A robot joint needs one part to hold its encoder board, a tube's bearing and the drive board. Heights count from three pillar tops, angles from the housing's side neck.

- Housing: Ø145 bore, takes the heat.
- Pillars: M4 on Ø132 at 90, 202.5 and 315°.
- Encoder board: Ø104, rear face at 1.0 mm, M3 screws on Ø94 at 54, 174 and 294°; solder joints behind it.
- Bearing: Ø32 × 4, front at 1.6 mm.
- Drive board: underside at 7.0 mm, M3 studs on Ø132 at 72, 180 and 288°. Its hot strip, 84 × 11 mm, lies at radius 40.5, 234°, on a 3 mm pad.
- Connector: 3.4 × 5.5 mm at radius 38, 144°.
- Plug tails: Ø12 at radius 40.7, 40° and 47.9, 327°.
- Wires outside radius 60: 16 mm wide at 0°, 10 at 126°, 28 at 234°; there, terminal tails reach in to radius 50.
- 800 a year.

Heat and alignment both point to one metal disc that fills the bore. It is turned from 6061 bar, 4.5 mm thick and Ø144.9, so only 0.05 mm of heat paste separates it from the housing.

- **Front:** a 1 mm recess seats the encoder board, and a further 0.6 mm relief clears its solder joints. The bearing's Ø32 bore is turned in the same part, so board and tube share one axis.
- **Rear:** a 2.5 mm ridge is turned, then milled away to three bosses, 6 mm wide, for the drive board. The 3 mm pad is squeezed to 2.5 mm.
- **Screws:** the M4 heads are countersunk, as the board lies just above them.
- **Openings:** the wire notches are 3 mm wider than the wires. The one at 234° goes in to radius 49 for the terminal's tails. Holes of Ø16 clear the plug tails, and one of Ø10 the connector.

The part in build123d (millimetres):

```python
"""Medium drive carrier.

z counts from the housing's front face, so the pillar tops lie at z = 135.6; x points to the side neck."""

import math
from dataclasses import dataclass
from types import SimpleNamespace as Sizes
from build123d import *

CLEARANCE = {2: 2.4, 2.5: 2.9, 3: 3.4, 4: 4.5, 5: 5.5, 6: 6.6, 8: 9, 10: 11, 12: 13.5}  # ISO 273 medium holes
SUNK_HEAD = 2.24  # ISO 10642 head over thread


@dataclass(frozen=True)
class Screws:
    """A circle of screws: thread, length, count, bolt circle, first angle, tapped depth, counterbore depth, and the step if they are not evenly spaced."""

    m: float
    length: int
    count: int
    circle: float
    start: float = 0
    tapped: float = 0
    sink: float = 0
    step: float = 0

    @property
    def angles(self):
        return [self.start + k * (self.step or 360 / self.count) for k in range(self.count)]

    @property
    def spots(self):
        return [polar(self.circle / 2, angle) for angle in self.angles]


def polar(radius, angle):
    return radius * math.cos(math.radians(angle)), radius * math.sin(math.radians(angle))


SEAM = 1.2  # turning gap between a housing and the next link
BAND_THICK = 2
HEAD_SINK = 0.4  # a wrist socket's key pin lies below the band's seat
DRAW = 0.3  # a set screw stands this much nearer the socket's floor than its conical seat
RIM_PLAY = 0.05  # radial, of an output flange in its socket and a drive carrier in its land: H8/f7
SHIELD_STEP = 3
SEAL_WIDTH, SEAL_LAND = 4, 1
ROTOR_OVERHANG = 1  # magnets beyond the stack
SHIM, END_FLOAT, REAR_LIP = 0.2, 0.05, 1.25  # behind the rear ball bearing
DISC_HUB, DISC_FLOAT = 0.5, 1  # the brake disc's hub above the carrier, and its free travel on the flats
RING_GROOVE = 2
BOARD_THICK = 1.6
SENSOR_HEIGHT, SENSOR_GAP = 0.9, 0.4
DISH, RING_LIFT, OUTPUT_RING_THICK = 2, 0.5, 2.7  # the motor ring's floor, and the output's ring over it
SETTING_SHIM, SHIM_POCKET = 0.5, 1.2  # DIN 988 shims, picked from 0 to 1 thick, set the sensors' gap; their room under the output's ring
TOP_STANDOFF = 15
DECK_THICK, DECK_RECESS, DECK_RELIEF, STACK_HOLE = 4.5, 1, 0.6, 10  # the drive carrier, and the encoder board's seat in it
BOSS_HEIGHT, BOSS_WIDTH, BOSS_CUTTER = 2.5, 6, 10  # its bosses under the drive board
TAIL_WINDOW = 16  # in it, under each XT60's solder cups; the thin leads of the other plugs are clipped to 1.5
PLATE_THICK = 1.5
POST_ANGLES = (72, 180, 288)  # standoffs on the drive carrier
PILLAR_START, PILLAR_STEP = 90, 112.5  # pillars under it, between the gear's screws
MOTOR_LEAD_ANGLE, BRAKE_LEAD_ANGLE, SENSOR_LEAD_ANGLE = 234, 124, 128
BOARD_TURN = 270 - MOTOR_LEAD_ANGLE  # a board is drawn with the motor's notch toward -y
NOTCH_ANGLES = (0, MOTOR_LEAD_ANGLE, (BRAKE_LEAD_ANGLE + SENSOR_LEAD_ANGLE) / 2)  # in the drive board and its carrier


def code_track(sensor, pole, pairs, apart):
    """A nonius ring to suit its sensor: the pole width and the pole pairs give the master track, and the chip stands between that and the inner track."""
    master = 2 * pairs * pole / math.pi
    return Sizes(sensor=sensor, pole=pole, pairs=pairs, outer=round(master + 4), reader=(master - apart) / 2, bits=14 + round(math.log2(pairs)))


ARM_KIT = Sizes(
    name="Arm", journal=50, bearing=65, bearing_width=7, bearing_number=6810, abutment=54, lip=57.5, seal=60,
    shaft_bore=32, brake_seat=45, flats=42, tube=28, tube_seat=25, tube_bore=20, support=32, support_number=6705, nut=31,
    motor_code=code_track("iC-MU200", 2, 64, 4), output_code=code_track("iC-MU", 1.28, 64, 3.6), ring_screws=Screws(2.5, 6, 3, 38.5, 90, tapped=5),
    board=142, board_hole=34, notch=120, notch_widths=(16, 28, 10), reader=104, reader_screws=Screws(3, 5, 3, 94, 90), stack_circle=76,
    heat_pad=(84, 11), heat_pad_at=-40.5, post_circle=132, plate_standoff=20, lead_hole=13, felt=33.4,
    ring_shim=35, windows=("J1", "J2"), tail_room=5,
    red_ring=(122, 146), bearing_grams=(28, 24), support_grams=(4, 3), ring_grams=(135, 38))
WRIST_KIT = Sizes(
    name="Wrist", journal=30, bearing=37, bearing_width=4, bearing_number=6706, abutment=32.4, lip=35, seal=37,
    shaft_bore=18, brake_seat=26, flats=24, tube=16, tube_seat=15, tube_bore=12, support=21, support_number=6702, nut=18,
    motor_code=code_track("iC-MU", 1.28, 64, 3.6), output_code=code_track("iC-MU150", 1.5, 32, 3.6), ring_screws=Screws(2, 6, 3, 22, 90, tapped=5),
    board=104, board_hole=19, notch=86, notch_widths=(16, 14, 8), reader=74, reader_screws=Screws(3, 5, 3, 64, 90), stack_circle=60,
    heat_pad=(54, 7), heat_pad_at=-30.5, post_circle=96, plate_standoff=8, lead_hole=7, felt=18.8,
    ring_shim=21, windows=(), tail_room=3,
    red_ring=(89, 110), bearing_grams=(4, 4), support_grams=(2, 1.5), ring_grams=(60, 13))


class Size:
    """One size of joint: its bought units, its screws, and the heights along its axis that follow from them."""

    def __init__(self, **sizes):
        vars(self).update(sizes)
        kit, gear, motor = self.kit, self.gear, self.motor
        self.radius = self.barrel / 2
        self.seat = self.radius - BAND_THICK  # under the band
        self.face = -SEAM - self.socket  # the output's outer face
        self.throat = self.spigot / 2 - self.ledge  # cored radius behind a socket
        self.bolted = "flange_screws" in sizes
        if self.bolted:
            self.floor_bore = self.tapped_ledge.bore / 2
        else:
            self.floor_bore = self.throat
            self.screw_line = -SEAM - self.screw_edge
            self.screw_tip = self.spigot / 2 - RIM_PLAY + DRAW - 3 * self.socket_screws.m / 8
            self.pin_tip = self.seat - HEAD_SINK - self.key_pin.length
        self.cup_room = math.ceil(gear.pitch / 2 + 1.5)
        self.gear_end = self.spline_seat + gear.width
        self.boss_seat = self.gear_end - gear.length
        self.hub_top = self.boss_seat - sizes.get("friction_shim", 0)
        self.cup_pin_depth = self.cup_pins.length / 2 + 0.5
        self.shield_end = self.gear_end + self.shield_web
        self.carrier_start = self.shield_end - SHIELD_STEP
        self.front_bearing = self.gear_end + SEAL_WIDTH + SEAL_LAND
        self.shoulder = self.front_bearing + kit.bearing_width
        self.stack_start = self.shoulder + 2 + ROTOR_OVERHANG
        self.stack_end = self.stack_start + motor.stack
        self.motor_leads = self.stack_end + motor.winding / 2
        self.rear_bearing = self.stack_end + motor.winding + 1
        self.rear_lip = self.rear_bearing + kit.bearing_width + END_FLOAT + SHIM
        self.carrier_end = self.rear_lip + REAR_LIP
        self.flats_start = self.carrier_end + DISC_HUB - DISC_FLOAT
        self.journal_end = self.flats_start - 0.5
        self.brake_end = self.carrier_end + self.brake.height
        self.shaft_end = self.brake_end + 0.5
        self.output_ring = self.shaft_end + DISH + RING_LIFT
        self.ring_seat = self.output_ring + SHIM_POCKET - SETTING_SHIM  # the cable tube's shoulder
        self.encoder_board = self.output_ring + OUTPUT_RING_THICK + SENSOR_GAP + SENSOR_HEIGHT
        self.deck = self.encoder_board + BOARD_THICK - DECK_RECESS  # the drive carrier's underside
        self.deck_top = self.deck + DECK_THICK
        self.support = self.deck + DECK_RECESS + DECK_RELIEF
        self.post_foot = self.deck - self.post - SETTING_SHIM
        self.deck_screws = Screws(4, 10, 3, self.pillar_circle, PILLAR_START, step=PILLAR_STEP)
        self.drive_board = self.deck_top + BOSS_HEIGHT
        self.drive_top = self.drive_board + BOARD_THICK
        self.cable_plate = self.drive_top + kit.plate_standoff
        self.cap_boss = self.cable_plate + PLATE_THICK + TOP_STANDOFF
        self.cap_seat = self.radius - self.cap_wall - 0.15
        self.cap_screw = self.top - RING_GROOVE - 2


MEDIUM = Size(  # J3
    name="Medium", kit=ARM_KIT, barrel=160, length=176, top=188, port=102, cap_edge=6, speed=120, rated=320,
    wall=6.5, cap_wall=3, spigot=134, socket=15, ledge=5, tapped_ledge=Sizes(bore=104, depth=19), spline_seat=47,
    land=145, shield_web=7, carrier=107, post=60, pillar_circle=132, flange_material="steel C45",
    roller=Sizes(bore=66, outer=140, width=18, pitch=103, roller=7.5, kilonewtons=38, grams=(890, 660)),
    gear=Sizes(size=40, ratio=120, outer=135, width=17, length=45.6, pitch=101.6, boss=64, boss_height=9, bore=34, clamp=3,
               rated=382, lasting=586, peak=802, grams=(850, 250, 600)),
    motor=Sizes(outer=100, stack=22, winding=5.5, rim=2.5, gap=75, bore=62, slots=24, poles=28,
                torque=3.6, peak=10, rpm=2400, top_rpm=2400, watts=900, amps=19, grams=(460, 180, 220)),
    brake=Sizes(outer=100, height=12, torque=5, watts=10, grams=(470, 70)),
    outer_screws=Screws(5, 25, 16, 126, tapped=15, sink=5.4), inner_screws=Screws(5, 20, 10, 82, tapped=9, sink=5.4),
    cup_screws=Screws(10, 25, 8, 50, tapped=16), cup_pins=Screws(6, 16, 2, 55, 22.5), gear_screws=Screws(6, 45, 16, 120, 11.25),
    cam_screws=Screws(4, 20, 4, 41, 45, tapped=9), brake_screws=Screws(4, 16, 3, 90, 60, sink=4),
    flange_screws=Screws(6, 20, 16, 118, 11.25, tapped=13, sink=6.5), key_pin=Screws(6, 16, 1, 118))
HANGING = (Align.CENTER, Align.CENTER, Align.MAX)


def broken(corners):
    """An outline of (r, z) corners; a third number chamfers that corner."""
    points = []
    for before, corner, after in zip([corners[-1], *corners], corners, [*corners[1:], corners[0]]):
        here = Vector(*corner[:2])
        if len(corner) == 2:
            points.append(corner)
        else:
            points += [tuple(here + (Vector(*other[:2]) - here).normalized() * corner[2])[:2] for other in (before, after)]
    return points


def half_section(corners, plane=Plane.XZ):
    """The sketch that a round piece is revolved from."""
    with BuildSketch(plane) as sketch:
        with BuildLine():
            Polyline(*broken(corners), close=True)
        make_face()
    return sketch.sketch


def round_piece(corners):
    with BuildPart() as piece:
        revolve(half_section(corners), Axis.Z)
    return piece.part


def from_above(spots, z):
    return [Pos(x, y, z) for x, y in spots]


def drill(places, diameter, depth):
    with Locations(*places):
        Cylinder(diameter / 2, depth, align=HANGING, mode=Mode.SUBTRACT)


def countersink(places, mouth, hole, depth):
    """A drilled hole with a 90 degree cone at its mouth."""
    cone = round_piece([(0, -depth - 0.3 * hole), (hole / 2, -depth), (hole / 2, (hole - mouth) / 2), (mouth / 2 + 0.2, 0.2), (0, 0.2)])
    with Locations(*places):
        add(cone, mode=Mode.SUBTRACT)


def posts(kit, turn=0):
    return [polar(kit.post_circle / 2, angle + turn) for angle in POST_ANGLES]


def drive_carrier_outline(size):
    kit, rim, seat = size.kit, size.land / 2 - RIM_PLAY, size.deck + DECK_RECESS
    bore, recess, relief = kit.support / 2, kit.reader / 2 + 0.1, kit.reader_screws.circle / 2 - 3
    inner, outer = (kit.post_circle - BOSS_WIDTH) / 2, (kit.post_circle + BOSS_WIDTH) / 2
    return [(bore, size.support), (relief, size.support), (relief, seat), (recess, seat), (recess, size.deck, 0.3), (rim, size.deck, 0.5), (rim, size.deck_top, 0.3),
            (outer, size.deck_top), (outer, size.drive_board), (inner, size.drive_board), (inner, size.deck_top), (bore, size.deck_top, 0.3)]


def between_bosses(kit):
    """The arcs along which the drive carrier's ridge is cut away."""
    radius = kit.post_circle / 2
    clear = math.degrees((BOSS_WIDTH + BOSS_CUTTER) / 2 / radius)
    ends = zip(POST_ANGLES, (*POST_ANGLES[1:], POST_ANGLES[0] + 360))
    return [Edge.make_three_point_arc(*(polar(radius, angle) for angle in (a + clear, (a + b) / 2, b - clear))) for a, b in ends]


def deck_notches(kit):
    """Angle, width, floor radius and corner of the wire ways in the drive carrier, which stand back from the board's; the motor's also clears its plug's tails."""
    floor = kit.notch / 2
    return [(angle, width + 3, floor - (MOTOR_PLUG_INSET + kit.tail_room if angle == MOTOR_LEAD_ANGLE else 2), BOSS_CUTTER / 2 + 0.3)
            for angle, width in zip(NOTCH_ANGLES, kit.notch_widths)]


def deck_windows(size):
    """Place and diameter of the holes for the stacking connector and under the trunk's power plugs."""
    kit = size.kit
    holes = [((-kit.stack_circle / 2, 0), STACK_HOLE), *((plug_spot(kit, ref), TAIL_WINDOW) for ref in kit.windows)]
    return [(on_boards([spot], size.deck_top)[0], hole) for spot, hole in holes]


def on_boards(spots, z):
    """Places in the joint's frame, from spots on its boards."""
    return [Rot(0, 0, -BOARD_TURN) * place for place in from_above(spots, z)]


PLUGS = {"J1": (7, 29), "J3": (11, 40), "J2": (35, 2), "J4": (44, 2), "J6": (-33, 29), "J8": (-39, 4), "J9": (41, -11)}
MOTOR_PLUG_INSET = 6


def plug_spot(kit, ref):
    return (0, MOTOR_PLUG_INSET - kit.notch / 2) if ref == "J5" else tuple(v * kit.board / WRIST_KIT.board for v in PLUGS[ref])


size = MEDIUM

kit, screws = size.kit, size.deck_screws
with BuildPart() as deck:
    revolve(half_section(drive_carrier_outline(size)), Axis.Z)
    with BuildSketch(Plane.XY.offset(size.deck_top)):
        for arc in between_bosses(kit):
            SlotArc(arc, BOSS_CUTTER)
    extrude(amount=BOSS_HEIGHT, mode=Mode.SUBTRACT)
    with BuildSketch(Plane.XY.offset(size.deck)):
        for angle, width, floor, corner in deck_notches(kit):
            with Locations(polar(size.radius, angle)):
                RectangleRounded(2 * (size.radius - floor), width, corner, rotation=angle)
    extrude(amount=DECK_THICK, mode=Mode.SUBTRACT)
    countersink(from_above(screws.spots, size.deck_top), SUNK_HEAD * screws.m, CLEARANCE[screws.m], DECK_THICK)
    drill(from_above(posts(kit), size.drive_board), 3, DECK_THICK + BOSS_HEIGHT)
    drill(on_boards(kit.reader_screws.spots, size.deck_top), kit.reader_screws.m, DECK_THICK)
    for place, hole in deck_windows(size):
        drill([place], hole, DECK_THICK)

result = deck.part
```
